The impeller of a dust collector hangs directly on a motor shaft that points down. The hub joins the two. The datum is the shaft's shoulder; depths count downwards.

- Shaft: 24 mm diameter, 50 mm long, with an M8 thread in its end. Its key is 8 mm wide and 40 mm long with round ends, centred at 25 mm, and stands 3 mm proud.
- An M8 bolt with a washer 45 mm across and 5 mm thick must hold the hub against the shoulder.
- Impeller: a steel backplate 380 mm across and 3 mm thick, with a 45.2 mm hole. Its upper face lies at 19 mm; it is fixed to the hub for good and must run square.
- Down to 3 mm, the motor leaves a recess only 60 mm wide.
- Torque is 7.5 N·m running and 18 N·m at the start, at 2,800 rpm. 
- 2,000 a year.

Bore, shoulder and end faces must run true to one another at 2,800 rpm, so the hub is turned from bar. S235 welds readily to the steel backplate.

The body is 45 mm across, which fits the backplate's hole with 0.1 mm a side and clears the motor's recess. A collar 60 mm wide and 6 mm thick gives the plate a shoulder 7.5 mm deep, which holds it square for welding. It begins 10 mm below the recess.

At 51 mm the hub is 1 mm longer than the shaft. The washer therefore presses on the hub and clamps it to the shoulder; on an equal or shorter hub it could bottom on the shaft's end.

The keyway is 8 mm wide and 3.3 mm deep, and runs right through, so it can be broached. At the start the key pushes with 18/0.012 = 1,500 N. On 2.7 x 32 mm of straight flank that is 17 MPa.

The part in OpenSCAD (millimetres):

```openscad
// Hub. Its top, on z = 0, bears on the motor shaft's shoulder.

$fn = 96;

SHAFT_D = 24;
SHAFT_L = 50;
PARALLEL_KEY_B = 8;
KEYWAY_DEPTH = 3.3;
HUB_D = 45;
HUB_L = SHAFT_L + 1;
HUB_COLLAR = 60;
HUB_COLLAR_H = 6;
BACKPLATE_DOWN = 22;
BACKPLATE_T = 3;
CHAMFER = 0.5;

eps = 0.01;

r = HUB_D / 2;
seat = BACKPLATE_T - BACKPLATE_DOWN;

// A closed outline of (r, z) points, to revolve.
module half_section() {
    polygon([
        [SHAFT_D / 2 + CHAMFER, 0],
        [r - CHAMFER, 0],
        [r, -CHAMFER],
        [r, seat + HUB_COLLAR_H],
        [HUB_COLLAR / 2, seat + HUB_COLLAR_H],
        [HUB_COLLAR / 2, seat],
        [r, seat],
        [r, -HUB_L + CHAMFER],
        [r - CHAMFER, -HUB_L],
        [SHAFT_D / 2 + CHAMFER, -HUB_L],
        [SHAFT_D / 2, -HUB_L + CHAMFER],
        [SHAFT_D / 2, -CHAMFER]
    ]);
}

module keyway() {
    translate([0, -PARALLEL_KEY_B / 2, -HUB_L - eps])
        cube([SHAFT_D / 2 + KEYWAY_DEPTH, PARALLEL_KEY_B, HUB_L + 2 * eps]);
}

difference() {
    rotate_extrude() half_section();
    keyway();
}
```
